The head of a truck's tiller is split into a front and a rear half. This is the rear half, facing the operator. The split plane is x = 0 with x toward the operator; z is up from the head's lower edge, and y is sideways.

Shared outline at the split:
- a housing 82 mm wide and 254 mm high with 14 mm corners;
- on each side a loop grip of 30 mm round bar, its centreline through (y, z) = (30, 188), (196, 188), (168, 53), (30, 24), with corners on a 45 mm radius.

It must fit:
- the tiller tube, 60 mm wide and 50 mm deep, centred on the split and ending at z = 108, with the front half held to its front face by four M6 screws;
- four 4.8 mm tapping screws from the front half at y = ±100, z = 80 and 188;
- a control module reaching x = 24, from z = 203 to 248;
- a 10 mm cross shaft at z = 228 and a plunger through the top, 8 mm square;
- a lid on the back, held by screws from inside at z = 95 and 165.

Either grip may be pushed or pulled with 250 N. Indoor use, gloved hands, 300 a year.

Two hollow loops, a housing and screw bosses in one piece call for injection moulding. PC-ABS is tough enough for knocks. It has no glass filling, so the long seam warps less and stays shut.

The wall is 2.5 mm, thinning to little over 2 mm along the slanting edges of the webs. The housing is 44 mm deep with 2° of draft, and tapered webs fill the lower part of the loops to stiffen the grips where they join it. Four cored bosses meet the front half's screws, and two 5.3 mm holes take the lid's screws.

Two more bosses end 0.2 mm from the tube's rear face at z = 100. When the operator pushes the head, they bear on the tube, so the push, which presses the seam shut, does not hang on the front half's M6 screws alone.

Half-round notches at the split clear the cross shaft and the plunger, and the lower edge is cut out round the tube. The 250 N case is to be tested on first mouldings.

The part in CadQuery (millimetres):

```python
"""Rear head shell, lying on its split: x, y and z here are the brief's y, z and x."""

import cadquery as cq

TILLER_TUBE = (50, 60, 6)
SHELL = 2.5
DRAFT = 2
GRIP_TOP = 254
GRIP_HALF = 41
GRIP_REAR = 44
GRIP_D = 30
THROTTLE_Z = 228
GRIP_PATH = [(-30, 188), (-196, 188), (-168, 53), (-30, 24)]
SHELL_SCREWS = [(k * 100, y) for k in (-1, 1) for y in (80, GRIP_PATH[0][1])]
LID_SCREWS = [(0, 95), (0, 165)]


def dome(height, r, inset):
    """The drafted centre housing, its rim rounded."""
    outline = (
        cq.Sketch()
        .rect(2 * (GRIP_HALF - inset), GRIP_TOP - 2 * inset)
        .vertices()
        .fillet(14 - inset)
    )
    return (
        cq.Workplane("XY", origin=(0, GRIP_TOP / 2, 0))
        .placeSketch(outline)
        .extrude(height - inset, taper=DRAFT)
        .faces(">Z")
        .edges()
        .fillet(r - inset)
    )


def web_profile(high, y0, y1, inset):
    return [
        (y0 + inset, 0),
        (y0 + 4 + inset, high - inset),
        (y1 - 4 - inset, high - inset),
        (y1 - inset, 0),
    ]


def head_body(depth, inset):
    """Half of the tiller head, lying on its parting: the centre housing, two loop grips and their webs."""
    loop = cq.Wire.makePolygon([cq.Vector(x, y, 0) for x, y in GRIP_PATH]).fillet(45)
    start = cq.Plane(origin=(*GRIP_PATH[0], 0), xDir=(0, 0, -1), normal=(-1, 0, 0))
    upper_half = cq.Workplane("XY").box(600, 600, 50, centered=(True, True, False))
    grip = cq.Workplane(start).circle(GRIP_D / 2 - inset).sweep(loop).intersect(upper_half)

    web = (
        cq.Workplane("YZ", origin=(-30, 0, 0))
        .polyline(web_profile(28, 16, 150, inset))
        .close()
        .workplane(offset=-138)
        .polyline(web_profile(8, 62, 84, inset))
        .close()
        .loft()
    )

    wing = grip.union(web)
    return wing.union(wing.mirror("YZ")).union(dome(depth, 6, inset))


# A body hollowed to one wall
cavity = head_body(GRIP_REAR, SHELL)
boss_limit = head_body(GRIP_REAR, SHELL / 2)
result = head_body(GRIP_REAR, 0).cut(cavity)

# Screw bosses hang from its roof
w, h = TILLER_TUBE[1] / 2 + 0.2, TILLER_TUBE[0] / 2 + 0.2
pads = [(k * 15, 100, h) for k in (-1, 1)]  # they back the arm when the head is pushed
for foot in [(*at, 0) for at in SHELL_SCREWS] + pads:
    boss = cq.Workplane(obj=cq.Solid.makeCone(4.1, 4.7, 40, cq.Vector(*foot)))
    pilot = cq.Workplane(obj=cq.Solid.makeCone(1.9, 1.5, 40, cq.Vector(*foot)))
    result = result.union(boss.intersect(boss_limit)).cut(pilot.intersect(cavity))

# Lid screw holes
lid_holes = (
    cq.Workplane("XY", origin=(0, 0, GRIP_REAR))
    .pushPoints(LID_SCREWS)
    .circle(5.3 / 2)
    .extrude(-SHELL)
)

# Notches for the arm, the throttle shaft and the belly plunger
throttle = (
    cq.Workplane("YZ", origin=(-GRIP_HALF, THROTTLE_Z, 0))
    .circle(12 / 2)
    .extrude(2 * GRIP_HALF)
)
plunger = cq.Workplane("XZ", origin=(0, GRIP_TOP, 0)).circle(12 / 2).extrude(5)
arm = (
    cq.Workplane("XZ", origin=(0, 8, 0))
    .polyline([(-w - 0.6, 0), (w + 0.6, 0), (w, h), (-w, h)])
    .close()
    .extrude(8)
    .edges("|Y and >Z")
    .fillet(6)
)

result = result.cut(lid_holes).cut(throttle).cut(plunger).cut(arm)
```
